This link joins the shoulder and elbow of a 5 kg robot arm. Measure from the shoulder axis and the middle plane.
- The elbow axis is parallel, 400 mm up. Both hubs between the cheeks are 102 mm wide, of radius 63 (shoulder) and 55.5 mm.
- An 82 mm wide neck carries the shoulder hub from behind and below. From upright, the arm swings 65° back and 150° forward, and its lower fork must clear the neck at both ends.
- Four bearing housings enter from outside, their flanges seated 62 mm from the middle. Far shoulder: 90 mm spigot, 106 flange, twelve M4 on 98. The other three: 75, 92, eight M4 on 83.5.
- Two 60 mm square motors lie across the arm, 10 mm behind the axis line, 103.3 and 171.5 mm up, 124 and 104 long. Their plates sit 60 mm out on the far side.
- Belts run outside the far cheek, cables outside the near one, under screwed covers seated 72 mm out.
- Folded 70° below square, the forearm rolls with a 73 mm sweep radius, its axis 40 mm from the elbow's.
- Peak torque: 217 N m at the shoulder, 110 at the elbow. 1,200 a year, indoors.

The link must be stiff, hollow and open on both sides for belts, motors and cables. At 1,200 a year I cast it in A356 in a gravity die, on its side, with three sand cores, and bore the housing seats from both sides.

Two forks share one waist. Their cheeks start 53 mm from the middle, which leaves 2 mm beside each 102 mm hub. At the housings they are 9 mm thick, enough for M4 threads. Elsewhere a 4.5 mm floor closes each cheek, inside a raised rim that carries the cover and its ten M5 bosses.

The motors share a box between the forks. A milled ledge, 7 mm thick, takes their plates on the far side; the near side is open, so that cables reach the motors.

The upper fork ends in a crotch of 40 mm radius, which leads the cheeks into the waist without a sharp corner. A scoop of 76 mm radius runs down the front from it, and gives the 73 mm forearm sweep nearly 3 mm.

The model, in CadQuery:

```python
"""Lower arm."""

from math import acos, atan2, cos, hypot, pi, radians, sin, sqrt, tan
import cadquery as cq

ARM_LENGTH = 400
ELBOW_OFFSET = 40


def oblong(u0, u1, v0, v1, r):
    """The chain of a rectangle with round corners."""
    return [(u0 + r, v0 + r, r), (u1 - r, v0 + r, r), (u1 - r, v1 - r, r), (u0 + r, v1 - r, r)]


def corners(width, height, u=0, v=0):
    return [(u + i * width / 2, v + j * height / 2) for i, j in ((-1, -1), (1, -1), (1, 1), (-1, 1))]


def ring(d, count, start=0.0, v=0):
    angles = [radians(start + 360 * k / count) for k in range(count)]
    return [(d / 2 * cos(a), v + d / 2 * sin(a)) for a in angles]


def normal(a, b):
    """The outward direction of the tangent from one circle of a chain to the next."""
    return atan2(b[1] - a[1], b[0] - a[0]) - acos((a[2] - b[2]) / hypot(b[0] - a[0], b[1] - a[1]))


def belt_centres(pitch, length, teeth, other_teeth):
    span = (length - pitch * (teeth + other_teeth) / 2) / 4
    return span + sqrt(span**2 - (pitch * (teeth - other_teeth) / pi) ** 2 / 8)


LEAD_IN = 0.4
PITCH = {3: 0.5, 4: 0.7, 5: 0.8}
SINK = {3: 6}
BELT_PITCH = 5
DRAFT = 1.5
CHEEK_IN, CHEEK_OUT, ARM_HALF = 53, 72, 90
ARM_SIDE = [(0, 0, 65), (163.5, 118, -120), (82, 330, -45), (0, ARM_LENGTH, 58)]
ARM_CROWN = [(0, -2.6), (26, -2), (52, -1.1), (CHEEK_OUT, 0)]
LOWER_GAP = [(-75, -75, 10), (85, -75, 10), (85, 112, 10), (59, 112, 10), (42, 56, -3), (0, 0, 66), (-38, 74, -14), (-80, 88, 10)]
CROTCH_Z, CROTCH_R, GAP_EDGE = 211, 40, 3  # the upper fork has a round crotch
UPPER_GAP, CROTCH = oblong(-82, 78, CROTCH_Z, 478, 14), oblong(-CHEEK_IN, CHEEK_IN, CROTCH_Z, 540, CROTCH_R)
U_FOLDED = -70
SCOOP = [(64, 160), (76, 184), (76, 270)]  # radius, level along the forearm
ARM_LUGS = [[(54, 22, 4), (70, 31, 4), (64, 40, 4), (50, 36, 4)], oblong(-11, 5, -70, -56, 4)]
TRUNNION_SEAT = 62
L_BOLTS, U_BOLTS = ring(98, 12, -25), ring(83.5, 8, 0, ARM_LENGTH)
CABLE_BOLTS = ring(83.5, 8, 22.5) + ring(83.5, 8, 22.5, ARM_LENGTH)  # belts and harness pass between the heads
ARM_TEETH = 20
U_INPUT_TEETH = 22
MOTOR_TEETH = 19
ARM_MOTOR_X, ARM_MOTOR_Y, L_BELT, U_BELT = -10, 60, 305, 560
L_MOTOR_Z = sqrt(belt_centres(BELT_PITCH, L_BELT, MOTOR_TEETH, ARM_TEETH) ** 2 - ARM_MOTOR_X**2)
U_MOTOR_Z = ARM_LENGTH - sqrt(belt_centres(BELT_PITCH, U_BELT, MOTOR_TEETH, U_INPUT_TEETH) ** 2 - ARM_MOTOR_X**2)
ARM_PLATE_SCREWS = [p for z in (L_MOTOR_Z, U_MOTOR_Z) for p in corners(70.5, 26, ARM_MOTOR_X, z)]
ARM_RIM, CHEEK_FLOOR, LEDGE_Y, HUB_SEATS = 5, 57.5, 53, (109, 95)
CHEEK_ROOM = [(0, 0, 58), (163.5, 118, -120), (82, 330, -45), (0, ARM_LENGTH, 51), (-44.7, 352, 14), (-50.1, 50, 14)]
ARM_ROOM = [(-38, 74, 9), (0, 0, -71), (33, 73.5, 9), (29.6, 211, 10), (-47.6, 211, 10), (-51, 90, 10)]
LEDGE_WINDOW, LEDGE_POCKET = oblong(-41, 21, 70, 203, 5), oblong(-51.5, 31.5, 68, 205, 6.5)
LEDGE_PAD, ARM_MOUTH = oblong(-66, 54, 64, 209, 3), oblong(-46, 29, 72, 203, 10)
ARM_COVER_SCREWS = [(0, -59.5), (55.5, 24), (37.5, 134), (34, 247), (41, 362), (33, 441), (-22.5, 447.5), (-55, 247), (-57, 134), (-59, 24)]
RIM_BOSS_D = 14
TRAY_Y, TRAY_SCREWS, TRAY_BOSS_D = 66, [(-28, 60), (-27, 224), (-27, 246)], 14
ARM_STUD = (14, 232)
LUG_SCREW, MARK_SCREWS = [(64, 33)], [(45.5, 361), (54, 381), (57, 394)]  # they close the seats of the zeroing gauges
MARK_Y = -58
# level of the axis, turn from z to the side, stepped bore that opens outward
ARM_SEATS = [(0, -90, [(90, CHEEK_IN, TRUNNION_SEAT), (HUB_SEATS[0], TRUNNION_SEAT, CHEEK_OUT)]),
             (0, 90, [(75, CHEEK_IN, TRUNNION_SEAT), (HUB_SEATS[0], TRUNNION_SEAT, CHEEK_OUT)]),
             *((ARM_LENGTH, way, [(75, CHEEK_IN, TRUNNION_SEAT), (HUB_SEATS[1], TRUNNION_SEAT, CHEEK_OUT)]) for way in (-90, 90))]


def side(y):
    """A link's side view at y."""
    return cq.Workplane("XZ", origin=(0, y, 0))


def outline(plane, chain, inset=0.0):
    """The wire around a chain."""
    discs = [(u, v, r - inset) for u, v, r in chain]
    normals = [normal(a, b) for a, b in zip(discs, discs[1:] + discs[:1])]

    def rim(k, angle):
        u, v, r = discs[k % len(discs)]
        return u + r * cos(angle), v + r * sin(angle)

    path = plane.moveTo(*rim(0, normals[-1]))
    for k, leave in enumerate(normals):
        arrive = normals[k - 1]
        swept = (leave - arrive) % (2 * pi) - (2 * pi if discs[k][2] < 0 else 0)
        path = path.threePointArc(rim(k, arrive + swept / 2), rim(k, leave)).lineTo(*rim(k + 1, leave))
    return path.close()


def loft(chain, levels):
    """A side outline lofted through (y, inset) levels."""
    wires = [outline(side(y), chain, inset).val() for y, inset in levels]
    return cq.Workplane(obj=cq.Solid.makeLoft(wires))


def prism(chain, y0, y1):
    """A side outline drawn out from y0 to y1."""
    return outline(side(y0), chain).extrude(y0 - y1)


def rods(d, y0, y1, points):
    """Round bars from y0 to y1 at points of the side view."""
    return side(y0).pushPoints(points).circle(d / 2).extrude(y0 - y1)


def turned(rows):
    """A solid of revolution about z whose flank runs through (radius, level) rows."""
    points = [(0, rows[0][1]), *rows, (0, rows[-1][1])]
    return cq.Workplane("XZ").polyline(points).close().revolve(360, (0, 0, 0), (0, 1, 0))


def slab(chain, half, edge=0.0):
    """A side outline drawn out to both sides of the parting, with draft and rounded edges."""
    body = loft(chain, [(0, 0), (-half, half * tan(radians(DRAFT)))])
    if edge:
        body = body.faces("<Y").edges().fillet(edge)
    return body.mirror("XZ", union=True)


def crotch(wall=0.0):
    return outline(cq.Workplane("YZ", origin=(-ARM_HALF, 0, 0)), CROTCH, -wall).extrude(2 * ARM_HALF)


def scoop(wall=0.0):
    """The room of the folded forearm."""
    return (
        turned([(r + wall, level) for r, level in SCOOP])
        .rotate((0, 0, 0), (0, 1, 0), 90)
        .translate((0, 0, ELBOW_OFFSET))
        .rotate((0, 0, 0), (0, 1, 0), -U_FOLDED)
        .translate((0, 0, ARM_LENGTH))
    )


def arm_skin():
    skin = loft(ARM_SIDE, ARM_CROWN).mirror("XZ", union=True)
    for lug in ARM_LUGS:
        skin = skin.union(loft(lug, [(CHEEK_IN - 3, 0), (CHEEK_OUT - 2, 0.6)]))
    return skin


def arm_room():
    """A tray under each cover, and the motors' room between them."""
    room = loft(CHEEK_ROOM, [(CHEEK_FLOOR, ARM_RIM + 0.4), (CHEEK_OUT, ARM_RIM)])
    for z, d in zip((0, ARM_LENGTH), HUB_SEATS):
        room = room.cut(rods(d, CHEEK_FLOOR, TRUNNION_SEAT + 2, [(0, z)]))
    room = room.cut(rods(RIM_BOSS_D, ARM_HALF, CHEEK_FLOOR, ARM_COVER_SCREWS))
    room = room.mirror("XZ", union=True)
    between = slab(ARM_ROOM, LEDGE_Y, 3).cut(crotch(ARM_RIM)).cut(scoop(ARM_RIM))
    return (
        room.cut(prism(LEDGE_PAD, ARM_MOTOR_Y + 2, CHEEK_FLOOR))
        .union(prism(LEDGE_WINDOW, CHEEK_OUT, 0))
        .union(prism(ARM_MOUTH, 0, -CHEEK_FLOOR))
        .union(between)
        .cut(rods(TRAY_BOSS_D, -CHEEK_FLOOR, -TRAY_Y, [*TRAY_SCREWS, ARM_STUD]))
    )


arm = (
    arm_skin()
    .cut(slab(LOWER_GAP, CHEEK_IN, GAP_EDGE))
    .cut(slab(UPPER_GAP, CHEEK_OUT).intersect(crotch()))
    .cut(scoop())
    .cut(arm_room())
    .cut(prism(LEDGE_POCKET, CHEEK_OUT, ARM_MOTOR_Y))
)

for z, way, steps in ARM_SEATS:
    rows = []
    for d, z0, z1 in steps:
        rows += [(d / 2, z0), (d / 2, z1 - LEAD_IN), (d / 2 + LEAD_IN, z1)]
    arm = arm.cut(turned(rows).rotate((0, 0, 0), (1, 0, 0), way).translate((0, 0, z)))

# tapped through
arm = (
    arm.cut(rods(4, TRUNNION_SEAT, CHEEK_IN, L_BOLTS + U_BOLTS))
    .cut(rods(4, -TRUNNION_SEAT, -CHEEK_IN, CABLE_BOLTS))
    .cut(rods(4, ARM_MOTOR_Y, LEDGE_Y, ARM_PLATE_SCREWS))
    .cut(rods(5, CHEEK_OUT - 2, CHEEK_IN, LUG_SCREW))
)

# tapped, with the drilling that goes before the tap
for d, depth, y, points in (
    (5, 8.3, CHEEK_OUT, ARM_COVER_SCREWS),
    (5, 8.3, -CHEEK_OUT, ARM_COVER_SCREWS),
    (4, 7, -TRAY_Y, [*TRAY_SCREWS, ARM_STUD]),
):
    inward = -1 if y > 0 else 1
    arm = arm.cut(rods(d, y, y + inward * depth, points))
    arm = arm.cut(rods(d - PITCH[d], y, y + inward * (depth + 3 * PITCH[d]), points))

for x, z in MARK_SCREWS:
    mark = cq.Workplane("YZ", origin=(x, MARK_Y, z))
    arm = (
        arm.cut(mark.circle(SINK[3] / 2).extrude(4))
        .cut(cq.Workplane("YZ", origin=(x, MARK_Y, z)).circle(3 / 2).extrude(-5))
        .cut(cq.Workplane("YZ", origin=(x, MARK_Y, z)).circle((3 - PITCH[3]) / 2).extrude(-(5 + 3 * PITCH[3])))
    )

result = arm
```
